A quadcopter's camera hangs between two metal cheeks, and this pad keeps motor vibration out of the picture while letting the camera tilt through 45° by hand. It fills a through seat in a 5 mm thick cheek: from the pivot toward the middle of the tilt arc the seat runs from -5.7 to 10.4 mm, and it is 14.5 mm wide. The camera's mount lies 0.8 mm off the cheek's inner face; its 6 mm hub passes through the pad and ends in a 7.4 mm lip 4.4 mm from the mount's face, and a 4 mm lug, 2.6 mm long, stands 6 mm from the pivot round an M2 screw that clamps from outside. The angle must hold while the screws are slack, and 3,000 pads are needed a year.

Silicone damps well, and it stretches enough for the lip to snap through and for the pad to button into its seat. It is pressed in a two-part mould that parts at the flange.

A 0.8 mm flange fills the gap between mount and cheek, so the two never touch. At the outer face a bead 0.4 mm proud snaps over the cheek's edge and keeps the pad in.

The web is 4.4 mm thick, to match the hub. Its bore is 5.2 mm for a 6 mm hub, and that 0.4 mm squeeze on each side holds the angle by friction. A curved slot, 4 mm wide and 2.6 mm deep, guides the lug, and its ends stop the tilt at 45° of travel. Below it only a 2.2 mm slot goes on for the screw, leaving 1.8 mm of silicone that the tightened screw squeezes to lock the angle. Outside the web the pad is hollow within a 1.2 mm rim, which makes room for the lip and screw heads.

The model, in OpenSCAD:

```openscad
// Camera pad. A grommet along Z, from its flange outward; its bead snaps over the cheek's outer face.

$fn = 96;

M2_CLEAR = 2.2;
CHEEK_T = 5;
TILT_RANGE = 45;
CAMERA_SCREWS = 6;
SEAT_HALF = [[-5.7, 3.4, 3.5], [6, 7.8, 3.5], [10.4, 3.4, 3.5]];  // the pad's seat in the cheek, from the pivot along the middle of the curved slot
FLANGE_RIM = 0.8;
FLANGE_T = 0.8;
BEAD = 0.4;
BEAD_T = 0.7;
PAD_BORE = 5.2;
PAD_WEB = 4.4;
PAD_RIM = 1.2;
LUG_D = 4;  // round the lock screw: it keys the mount to the camera, backs the web under the screw's washer, and ends the tilt
LUG_L = 2.6;
eps = 0.01;

function unit(v) = v / norm(v);
function polar(r, a) = r * [cos(a), sin(a)];
function xy(corner) = [corner[0], corner[1]];

// The +y half of an outline that runs toward +x, after its mirror image across y.
function whole_along(half) = concat(
    [for (c = half) [c[0], -c[1], c[2]]],
    [for (i = [len(half) - 1 : -1 : 0]) half[i]]
);

// The centre of the rounding of a corner (x, y, radius) between its neighbours.
function bend_centre(before, at, after) =
    let (
        back = unit(xy(before) - xy(at)),
        on = unit(xy(after) - xy(at)),
        half = acos(back * on) / 2
    )
    xy(at) + unit(back + on) * at[2] / sin(half);

// Each corner's rounding as [centre, radius].
function bends(corners) =
    let (n = len(corners))
    [for (i = [0 : n - 1])
        [bend_centre(corners[(i + n - 1) % n], corners[i], corners[(i + 1) % n]), corners[i][2]]];

seat = bends(whole_along(SEAT_HALF));
face = FLANGE_T + CHEEK_T;

// The seat's outline, grown by a margin: straight sides, and tangent arcs between them.
module outline(by = 0) {
    hull()
        for (bend = seat)
            translate(bend[0]) circle(r = bend[1] + by);
}

// The snap bead, tapered from its overhang to its crown.
module bead() {
    hull()
        for (bend = seat)
            translate(bend[0])
                cylinder(h = BEAD_T, r1 = bend[1] + BEAD, r2 = bend[1] - BEAD / 2);
}

// A round-ended slot along an arc about the origin, centred on +x.
module slot_arc(radius, sweep, width) {
    steps = $fn / 2;
    end = sweep / 2;
    polygon(concat(
        [for (i = [1 : steps - 1]) polar(radius + width / 2, -end + sweep * i / steps)],
        [for (i = [0 : steps]) polar(radius, end) + polar(width / 2, end + 180 * i / steps)],
        [for (i = [1 : steps - 1]) polar(radius - width / 2, end - sweep * i / steps)],
        [for (i = [0 : steps]) polar(radius, -end) + polar(width / 2, 180 - end + 180 * i / steps)]
    ));
}

// The room in the pad's web for the hub, the lug and the lock screw.
module pad_ways() {
    translate([0, 0, -eps]) {
        cylinder(h = PAD_WEB + 2 * eps, d = PAD_BORE);
        linear_extrude(LUG_L + eps)
            slot_arc(CAMERA_SCREWS, TILT_RANGE, LUG_D);
        linear_extrude(PAD_WEB + 2 * eps)
            slot_arc(CAMERA_SCREWS, TILT_RANGE, M2_CLEAR);
    }
}

module pad() {
    difference() {
        union() {
            linear_extrude(FLANGE_T) outline(FLANGE_RIM);
            linear_extrude(face + eps) outline();
            translate([0, 0, face]) bead();
        }
        translate([0, 0, PAD_WEB])
            linear_extrude(CHEEK_T) outline(-PAD_RIM);
        pad_ways();
    }
}

pad();
```
